The upper jaw of a toy dinosaur shows thirteen teeth. They hang through a flat ABS plate, and go into the head together with it.

The plate is 1.2 mm thick and has thirteen round holes of 3.2 mm. From a point on the middle line, with y negative toward the snout, the holes are at (0, -23), (±5, -22), (±9.4, -19.6), (±12.6, -15.8), (±14.6, -11.2), (±15, -6) and (±14.2, -1).

Requirements:
- The lip hides the first 1.3 mm below the plate; at least 3 mm of tooth must show under it.
- Above the plate, ribs of the head begin 17.1 mm either side of the middle.
- No hole may show light round a tooth.
- Children put fingers in the mouth: tips must not prick, and no tooth may be pulled out downward.
- 100,000 jaws a year, each fitted in one movement.

Thirteen separate teeth would be slow to fit, so they form one row on a horseshoe-shaped gum. The whole row drops through the plate from above and is glued. The gum is 1.1 mm thick and cannot follow a tooth that is pulled down.

The row is moulded in PVC, which comes soft enough for a tip to bend. Row and plate are of different plastics and shrink differently over 30 mm of width. Teeth of 2.8 mm in holes of 3.2 mm leave 0.2 mm all round for that, so the row still goes in at once. Round each tooth the gum widens to 3.8 mm and covers the hole. Between teeth it is only 2.4 mm wide. At the sides it ends 16.9 mm from the middle, just inside the ribs.

Each tooth reaches 4.8 mm below the plate, so 3.5 mm shows under the lip. It stays nearly straight for the first 1.6 mm, then tapers to a rounded end about 1 mm across.

CAD program (build123d, mm):

```python
"""Upper teeth, drawn upside down: z = 0 is the plate's upper face, the teeth point along +z, and the gum lies below z = 0."""

import math
from build123d import *

PLATE_T = 1.2
UPPER_TEETH = ((0, -23), (5, -22), (9.4, -19.6), (12.6, -15.8), (14.6, -11.2), (15, -6), (14.2, -1))  # x, y from the same point on the middle line as the plate's holes; all but the first stand on both sides
TOOTH_D = 2.8
UPPER_TOOTH_H = 4.8
GUM_W = 4
GUM_T = 1.1
DOWN = (0, 0, -1)


def both_sides(places):
    return [(side * x, *rest) for x, *rest in places for side in ((1, -1) if x else (1,))]


teeth = UPPER_TEETH
high = UPPER_TOOTH_H

places = sorted(both_sides(teeth), key=lambda p: math.atan2(p[0], -p[1]))
with BuildPart() as row:
    with BuildSketch():
        with BuildLine():
            line = Spline(*places)
        edges = [Edge.make_spline([line @ (k / 20) + (line % (k / 20)).rotate(Axis.Z, 90) * side * (GUM_W / 2 - 0.8) for k in range(21)]) for side in (1, -1)]
        add(Face(Wire([edges[0], Edge.make_line(edges[0] @ 1, edges[1] @ 1), edges[1], Edge.make_line(edges[1] @ 0, edges[0] @ 0)])))
        with Locations(*places):
            Circle(GUM_W / 2 - 0.1)
    extrude(amount=GUM_T, dir=DOWN)
    with BuildSketch(Plane.XZ, mode=Mode.PRIVATE) as profile:
        with BuildLine():
            r, tip = TOOTH_D / 2, PLATE_T + high
            point = RadiusArc((0.55, tip - 0.35), (0.15, tip), -0.5)
            Polyline(point @ 1, (0, tip), (0, 0), (r, 0), (r - 0.06, max(tip - 3.2, PLATE_T + 0.4)), point @ 0)
        make_face()
    tooth = revolve(Plane.XZ * profile.sketch_local, Axis.Z, mode=Mode.PRIVATE)
    with Locations(*places):
        add(tooth)

result = row.part
```
